Inside a drone's hull the inner end of a sliding arm needs a bearing. The arm is a carbon tube with a 27 mm bore; it runs in an anodised aluminium guide with a 32 mm bore, moved 210 mm by hand and never oiled. In flight the bearing presses on the guide with about 460 N, standing still.

A 7 mm steel key sleeve passes through the arm's wall 10 mm from its end, seats 12.5 mm from the axis, and is held by an M3 screw that enters 5.2 mm below that seat. The motor's lead runs along the axis, and its 15.5 mm plug must pass through when the arm is taken out. With the arm fully in, 9.2 mm is free behind its end. Four go into each aircraft, 240 a year.

A dry bearing against anodised aluminium should not gall, so I turn it from phenolic laminate, which is also light and stiff.

The head is 31.75 mm in a 32 mm bore: 0.25 mm of play, so it slides freely by hand. It is 8 mm long, nearly all of the 9.2 mm available. Beside its chamfer 7 mm of that bears, so 460 N gives 460 / (7 x 31.75) = 2.1 MPa.

The spigot, 26.95 mm across and 20 mm long, fits in the arm and reaches well past the key. There a 7 mm flat-bottomed seat locates the sleeve, and the M3 thread has 4.2 mm of wall. The brief's screw, an M3 x 10, enters 5.2 mm, so its end would stand 1 mm into the bore, where it could chafe the motor's lead as the arm slides. The bore can't be smaller, as the plug must pass, so I ask the screw's designer for an M3 x 8: it enters 3.2 mm and ends 1 mm short of the bore. That is a short hold, but the screw only keeps the sleeve down.

The 16.5 mm bore passes the plug with 0.5 mm each side. A 1 mm chamfer on the spigot's end helps it enter the arm.

The part in CadQuery (millimetres):

```python
"""Piston. Its head runs in the guide, and its spigot sits in the arm. With the key out, the arm pulls off it, and the lead's plug follows through the bore"""

import cadquery as cq

ARM_D = 30
ARM_ROOT_R = 251
KEY_R = 261
KEY_HOLE = 7
KEY_SEAT = 12.5
PISTON_D, PISTON_HEAD, PISTON_SPIGOT, PISTON_SPIGOT_D, PISTON_BORE = 31.75, 8, 20, 26.95, 16.5

piston = (
    cq.Workplane("XY", origin=(0, 0, -PISTON_HEAD))
    .circle(PISTON_D / 2)
    .extrude(PISTON_HEAD)
    .faces(">Z")
    .workplane()
    .circle(PISTON_SPIGOT_D / 2)
    .extrude(PISTON_SPIGOT)
    .faces("<Z or >Z")
    .edges()
    .chamfer(1)
    .faces(">Z")
    .workplane()
    .hole(PISTON_BORE)
)

key_z = KEY_R - ARM_ROOT_R
key = cq.Workplane("YZ", origin=(0, 0, key_z)).circle(3 / 2).extrude(ARM_D)
key_seat = cq.Workplane("YZ", origin=(KEY_SEAT, 0, key_z)).circle(KEY_HOLE / 2).extrude(ARM_D)

result = piston.cut(key).cut(key_seat)
```
